- Function: hinge pin at the inner end of a leg arm, swinging through 45° at most, slowly.
- Lever: two bushes of 10 mm bore; the middles of their seats are 19 mm apart.
- Four pins per machine sit in 10 mm holes of two rails, each 8 mm thick and 48 mm apart.
- The other four sit in a slider between the same rails, and their ends travel in the rails' slots. One design should serve both.
- Load: 5.5 kN across the pin when the machine lifts itself; 7.5 kN if the drive stalls on two legs.
- Must come out with hand tools when a leg is changed.
- Wet, up to 90 °C, dry bushes.
- 480 a year.

Bending decides this pin. With the load at the middles of bush seats and rails, the lever arm is 28 - 9.5 = 18.5 mm. At 5.5 kN that gives 2,750 × 18.5 / 97 mm³ = 524 MPa. Ordinary 303 would yield; type 420, quenched and tempered to 600 MPa, would hold.

A stall at 7.5 kN reaches about 715 MPa by the same sum. That is 19% over those 600 MPa, and a bent pin may not draw out of its bushes. The bushes fix the diameter at 10 mm, so the pin is of a stronger steel: 17-4PH in condition H1025, which yields at 1,000 MPa, 1.4 times the stress of a stall. It also gives the dry bushes a hard surface.

The shank is 9.96 mm for running play and 64.2 mm long under the head, 0.2 mm more than the outsides of the rails. A head of 16 × 2.5 mm stops one end. An E-clip in an 8 mm groove holds the other, outside the loaded length, and comes off with pliers.

It is turned from bar already aged to H1025, parted off and faced on the head.

The part in build123d (millimetres):

```python
"""Root pin, of 17-4PH stainless steel in condition H1025."""

from build123d import *

LEAD_IN = 0.5
PIN, PIN_PLAY, PIN_HEAD, PIN_HEAD_HEIGHT = 10, 0.04, 16, 2.5
ROOT_CLIP = (8, 16, 1)  # DIN 6799: groove, outside, thickness
RAIL_GAP = 48
RAIL_THICK = 8


def section(points):
    """Half the section of a turned piece, as (diameter, z)."""
    with BuildSketch(Plane.XZ) as sketch:
        Polygon(*[(d / 2, z) for d, z in points], align=None)
    return sketch.sketch


def clip_pin(d, grip, head, head_height, clip):
    groove, end = grip + clip[2] + 0.1, grip + clip[2] + 2.5
    return section([(0, -head_height), (head - 1, -head_height), (head, LEAD_IN - head_height), (head, 0), (d, 0), (d, grip), (clip[0], grip),
                    (clip[0], groove), (d, groove), (d, end - LEAD_IN), (d - 1, end), (0, end)])


ROOT_GRIP = RAIL_GAP + 2 * RAIL_THICK + 0.2

with BuildPart() as part:
    revolve(clip_pin(PIN - PIN_PLAY, ROOT_GRIP, PIN_HEAD, PIN_HEAD_HEIGHT, ROOT_CLIP), Axis.Z)

result = part.part
```
